- Covers two plugs on top of a motor and holds its cables against a pull of 50 N each. Positions run rearward from the joint between stator and rear cap, on the flat top, which ends at 29.
- Threaded holes M2.5 at 4 and 21, 8.5 mm to each side, good for about 3 mm of thread.
- Screws M2.5 × 10, with captive washers 5 mm across and 1.1 thick in all.
- Cables 6.5 and 5.5 mm thick leave forward, 3.6 to each side of the middle and 4.1 above the surface.
- A soft grommet is fixed to both. Its flange is 18.3 wide, 8.5 high and 3.2 thick, with its front at −3.3 and its upper corners bevelled, 1.5 across by 2.7 down. When free, its sole reaches 0.4 below the surface; the block squeezes it onto the motor.
- The plugs' leads loop up to 8.3 mm above the surface.
- Height limit 13 mm. The case may reach 80 °C on a bracket, and 100 °C without one.
- 6,000 a year; removed at each cable exchange.

A pull should end in the housing screws and never reach the plugs. The front wall therefore has an arch for the cables, 8.2 mm high and about 16 wide, and the grommet's wider flange bears on it from inside. The overlap is only about 29 mm², so the soft flange wants a pull test.

Glass-filled nylon keeps a 1.7 mm wall stiff on a hot motor, and moulding gives the whole shape in one shot, open at the sole. Inside height is 8.5 mm, just over the leads, which makes the block 10.2 high. It is 33 mm long and 22 wide.

The screws set the columns: 10 less 1.1 of washers less 3.1 of thread leaves 5.8 mm. Their heads sit in pockets that open to the sides and stay below the top. The arch's flanks lean 3°, because the mould's halves slide shut on each other there.

The part in build123d (millimetres):

```python
"""Cable block."""

import math
from build123d import *

DRAFT = 1
SHUT_OFF = 3  # on the edges of notches and slits, where the halves of a die or mould slide shut on each other
BLOCK_FRONT = -5
BLOCK_REAR = 28
BLOCK_WIDTH = 22
BLOCK_HEIGHT = 10.2
BLOCK_CREASE = 5.8
BLOCK_CHAMFER = 2.1
BLOCK_REAR_CHAMFER = 3.4
BLOCK_EDGE = 0.4
BLOCK_WALL = 1.7
BLOCK_FILLET = 0.5
BLOCK_SCREWS_ALONG = (4, 21)
BLOCK_SCREW_SIDE = 8.5
BLOCK_SCREW_HOLE = 3
SCREW_POCKET = 5.2
POCKET_WALL = 1.2
CABLE_HEIGHT = 4.1
CABLE_SIDE = 3.6
ON_BASE = (Align.CENTER, Align.CENTER, Align.MIN)
BLOCK_SCREW_PLACES = [(x, side * BLOCK_SCREW_SIDE) for x in BLOCK_SCREWS_ALONG for side in (-1, 1)]


def lean(depth, angle):
    return depth * math.tan(math.radians(angle))


def outline(points, plane=Plane.XY):
    with BuildSketch(plane) as sketch:
        Polygon(*points, align=None)
    return sketch.sketch


def rectangle(z, x0, x1, y0, y1):
    return outline([(x0, y0), (x1, y0), (x1, y1), (x0, y1)], Plane.XY.offset(z))


def slot_shape(z, centre, width, angle, length=20):
    """A slot that is round at centre and runs out toward angle."""
    with BuildSketch(Plane.XY.offset(z)) as sketch:
        with Locations(Location((*centre, 0), angle)), Locations((length / 2, 0)):
            SlotCenterToCenter(length, width)
    return sketch.sketch


def block_body(inset=0.0):
    """The cable block's chamfered shape; with an inset, the room inside it."""
    half, top = BLOCK_WIDTH / 2 - inset, BLOCK_HEIGHT - inset
    front, rear = BLOCK_FRONT + inset, BLOCK_REAR - inset
    side, back = (size * (top - BLOCK_CREASE) / (BLOCK_HEIGHT - BLOCK_CREASE) + inset / 5 for size in (BLOCK_CHAMFER, BLOCK_REAR_CHAMFER))
    slope = lean(BLOCK_CREASE, DRAFT)
    sections = [rectangle(z, front + lean(z, DRAFT), rear - x, y - half, half - y) for z, x, y in ((0, 0, 0), (BLOCK_CREASE, slope, slope), (top, back, side))]
    with BuildPart() as body:
        loft(sections, ruled=True)
    return body.part


def cable_arch(x, play=0.0):
    """The opening in the block's front wall, seen along the cables."""
    half, top = CABLE_SIDE + CABLE_HEIGHT - play, 2 * CABLE_HEIGHT - play
    with BuildSketch(Plane.YZ.offset(x)) as arch:
        Polygon((-half - lean(top, SHUT_OFF), 0), (half + lean(top, SHUT_OFF), 0), (half, top), (-half, top), align=None)
        fillet(arch.vertices().filter_by(lambda v: v.Y > CABLE_HEIGHT), CABLE_HEIGHT - play)
    return arch.sketch


def block_room():
    """What the mould's core forms in the cable block."""
    ledge, nose = BLOCK_CREASE - BLOCK_WALL, BLOCK_FRONT - 1
    with BuildPart() as room:
        add(block_body(BLOCK_WALL))
        fillet([edge for edge in room.edges() if edge.center().Z > 0.1], BLOCK_FILLET)
        for place in BLOCK_SCREW_PLACES:
            angle = math.copysign(90, place[1])
            # column under the screw's head, and the wall round its pocket
            extrude(slot_shape(ledge, place, SCREW_POCKET + 0.2, angle), -ledge, taper=DRAFT, mode=Mode.SUBTRACT)
            extrude(slot_shape(BLOCK_HEIGHT, place, SCREW_POCKET + 2 * POCKET_WALL + 0.2, angle), ledge - BLOCK_HEIGHT, taper=DRAFT, mode=Mode.SUBTRACT)
        with Locations(*BLOCK_SCREW_PLACES):
            Cone(BLOCK_SCREW_HOLE / 2 + lean(BLOCK_CREASE, DRAFT), BLOCK_SCREW_HOLE / 2, BLOCK_CREASE, align=ON_BASE)
        # the cables' arch; its core ends in a leaning face
        extrude(cable_arch(nose), BLOCK_WALL + 2)
        split(bisect_by=Plane((nose, 0, 0), z_dir=(1, 0, -lean(1, SHUT_OFF))))
    return room.part


grow = 2 * lean(BLOCK_HEIGHT - BLOCK_CREASE, DRAFT)
with BuildPart() as block:
    add(block_body())
    fillet([edge for edge in block.edges() if edge.center().Z > 0.1], BLOCK_EDGE)
    # screw pockets
    for place in BLOCK_SCREW_PLACES:
        angle = math.copysign(90, place[1])
        loft([slot_shape(BLOCK_CREASE, place, SCREW_POCKET, angle), slot_shape(BLOCK_HEIGHT, place, SCREW_POCKET + grow, angle)], ruled=True, mode=Mode.SUBTRACT)
    add(block_room(), mode=Mode.SUBTRACT)

result = block.part
```
